Our soccer robot looks through a USB webcam, and I need the housing that holds it at the front of the head. Four a year.

Datum: the head's tilt axis; x sideways, y rearward, z up.

- Webcam 94 wide, 24 deep, 29 high, 60 g, its lower front edge bevelled. The lens, 12 mm across, is in the middle of the front. Its lead leaves at the back.
- The head's hood has two cheeks, inner faces at x ±15.1, 2.3 mm thick, with holes for 2.2 mm tapping screws at (y -31, z 11) and (y -24, z 11). A notch in them, z 19.2 to 55.8 and back to y = -9.6, takes the housing, and its rear edge presses a foam pad on the webcam.
- The tilt servo's case, 30 mm wide, sits between the cheeks behind the housing. Its foremost edge runs sideways at y -18.9, z 2.8.
- The neck servo's case lies 38.5 mm below the axis, and the head tilts 70 degrees down.

It will be hit by balls and falls.

The webcam must go in and come out without its case being opened, so the housing is a box with an open back. It is ABS, printed on its top face; the supports come out through the back.

The front, top and ends are 2.4 mm thick, with 0.3 mm of play at each end of the webcam. That makes the box 99.4 mm wide and 36 mm high, 0.3 mm clear of the notch above and below. The lower front edge follows the webcam's bevel. A window 30 mm wide leaves the lens a free view.

Below the box a solid lug, 30 mm wide, fits between the hood's cheeks and takes two tapping screws from each side. Its rear edges are chamfered to lead it in. A chin in front covers the cheeks' edges.

The lug ends at y = -19.5, 0.6 mm ahead of the tilt servo's case. Half a millimetre longer, it would leave less than 0.1 mm. A print scatters by more than that, and a lug that meets the servo keeps the chin off the cheeks.

The chin's lower corner lies 41 mm ahead of the axis. With the head 70 degrees down it comes to 38.0 mm below the axis, half a millimetre above the neck servo.

The end panels are sunk by 1 mm, which leaves 1.4 mm there.

The model, in CadQuery:

```python
"""Camera housing."""

import cadquery as cq

PILOT = {2.2: 1.7, 2.9: 2.3}  # for thread-forming screws in ABS
POCKET_LEAD_IN = 0.8
SMALL_TAB = 15
HOOD_T = 2.4
HOOD_JAW = 1.7
WEBCAM_W = 94
WEBCAM_H = 29
VISOR_FRONT, VISOR_REAR, VISOR_LOW, VISOR_TOP = -38, -11, 19.5, 55.5
VISOR_WALL, VISOR_PLAY, VISOR_BEVEL, VISOR_WINDOW = 2.4, 0.3, (3.5, 9), 30
WEBCAM_Y = VISOR_FRONT + VISOR_WALL
WEBCAM_Z = VISOR_TOP - VISOR_WALL - VISOR_PLAY - WEBCAM_H
CHIN_FRONT, CHIN_BACK, CHIN_TOP, CHIN_LUG = -41, -36, 24, -19.5  # the lug ends 0.6 ahead of the tilt servo
CHIN_SCREWS = ((-31, 11), (-24, 11))


def span(y0, y1, z0, z1, x=0):
    """A rectangle between its edges."""
    return (
        cq.Workplane("YZ", origin=(x, 0, 0))
        .moveTo((y0 + y1) / 2, (z0 + z1) / 2)
        .rect(y1 - y0, z1 - z0)
    )


def bevelled(y0, y1, z0, z1, bevel):
    """Side view of the camera or its housing, with the lower front edge bevelled."""
    return (
        cq.Workplane("YZ")
        .polyline([(y0, z1), (y0, z0 + bevel[1]), (y0 + bevel[0], z0), (y1, z0), (y1, z1)])
        .close()
    )


WEBCAM_BEVEL = (2.5, 6)

inner = WEBCAM_W / 2 + VISOR_PLAY
housing = bevelled(VISOR_FRONT, VISOR_REAR, VISOR_LOW, VISOR_TOP, VISOR_BEVEL).extrude(inner + VISOR_WALL, both=True)

chin = span(CHIN_FRONT, CHIN_BACK, HOOD_JAW, CHIN_TOP).extrude(SMALL_TAB + HOOD_T, both=True)

# lug between the hood's cheeks
lug = (
    span(CHIN_BACK, CHIN_LUG, HOOD_JAW, CHIN_TOP)
    .pushPoints(CHIN_SCREWS)
    .circle(PILOT[2.2] / 2)
    .extrude(SMALL_TAB, both=True)
)
housing = (
    housing.union(chin)
    .union(lug)
    .edges("|Z")
    .filter(lambda e: abs(e.Center().y - CHIN_LUG) < 0.1)
    .chamfer(POCKET_LEAD_IN)
)

webcam = bevelled(WEBCAM_Y, VISOR_REAR, WEBCAM_Z, VISOR_TOP - VISOR_WALL, WEBCAM_BEVEL).extrude(inner, both=True)
housing = housing.cut(webcam)

# window for the lens
window = span(CHIN_FRONT, WEBCAM_Y + WEBCAM_BEVEL[0], CHIN_TOP, VISOR_TOP - VISOR_WALL).extrude(
    VISOR_WINDOW / 2, both=True
)
housing = housing.cut(window)

for side in (-1, 1):  # sunk end panels
    panel = span(
        VISOR_FRONT + 2 * VISOR_WALL,
        VISOR_REAR - 2 * VISOR_WALL,
        CHIN_TOP,
        VISOR_TOP - 2 * VISOR_WALL,
        x=side * (inner + VISOR_WALL),
    ).extrude(-side)
    housing = housing.cut(panel)

result = housing
```
